To slide a syringe pump's pusher by hand, the user presses its half nut out of the drive screw with a thumb, often in a wet glove. This part is what the thumb presses.

Take the pusher's front face as datum. The nut works in a 13 mm bore square to that face. It is 12.94 mm across, and its shoulder lies 2.5 mm inside the face when at rest. From the shoulder an M4 stud stands out 6 mm, on the bore's axis. A press moves the nut 3 mm further in, and the thumb must not have to follow it into the bore.

The spring resists with 21 N, rising to 26 N. If 129 N still loads the nut, friction of 0.2 at both the screw's thread and the bore's wall adds 52 N, so allow for 78 N.

It is splashed and wiped with 70% ethanol. Quantity: 1,200 a year.

The thumb has to move the nut 3 mm and still find something to press. I make the button 10.5 mm long, so it stands 8 mm out of the pusher at rest and 5 mm when fully pressed.

Its diameter is 12.6 mm, nearly the whole bore, to spread the load: 78 N on the 11.6 mm flat end is 0.74 N/mm². The nut should do the guiding, so the button is 0.17 mm a side smaller. An M4 thread can let it sit about 0.1 mm off centre, and at 12.9 mm, only 0.02 mm a side smaller than the nut, it could rub or bind in the bore. A 0.5 mm chamfer takes the sharp edge off the outer end.

The M4 hole is blind and 8.5 mm deep. The 6 mm stud can't reach its end, so the button seats on the nut's shoulder, and 2 mm of metal closes the face against splashes. Threadlocker secures it.

It is a plain round part, turned from bar. Stainless 303 machines easily and stands ethanol without a coating that thumbs would wear off.

The model, in build123d:

```python
"""Release button. z = 0 is the end that seats on the nut's shoulder, 2.5 mm inside the pusher's front face at rest; +Z points out towards the thumb."""

from build123d import *

BUTTON_D = 13  # the bore; the button is 0.4 smaller, so that play in its thread can't make it rub
BUTTON_L = 10.5
UP = (Align.CENTER, Align.CENTER, Align.MIN)
CUT = Mode.SUBTRACT


def round_bar(d, start, end, plane=Plane.XY, at=((0, 0),), mode=Mode.ADD):
    """Cylinders along the plane's normal, from start to end."""
    with Locations([plane.location * Pos(u, v, start) for u, v in at]):
        Cylinder(d / 2, end - start, align=UP, mode=mode)


def rims(part, d, *levels, axis=Axis.Z):
    """The circular edges of diameter d at these places along the axis."""
    return [e for e in part.edges().filter_by(GeomType.CIRCLE)
            if e.is_closed and abs(2 * e.radius - d) < 0.001 and any(abs(e.arc_center.dot(axis.direction) - v) < 0.001 for v in levels)]


with BuildPart() as p:
    round_bar(BUTTON_D - 0.4, 0, BUTTON_L)
    chamfer(rims(p.part, BUTTON_D - 0.4, BUTTON_L), 0.5)
    round_bar(4, 0, BUTTON_L - 2, mode=CUT)

result = p.part
```
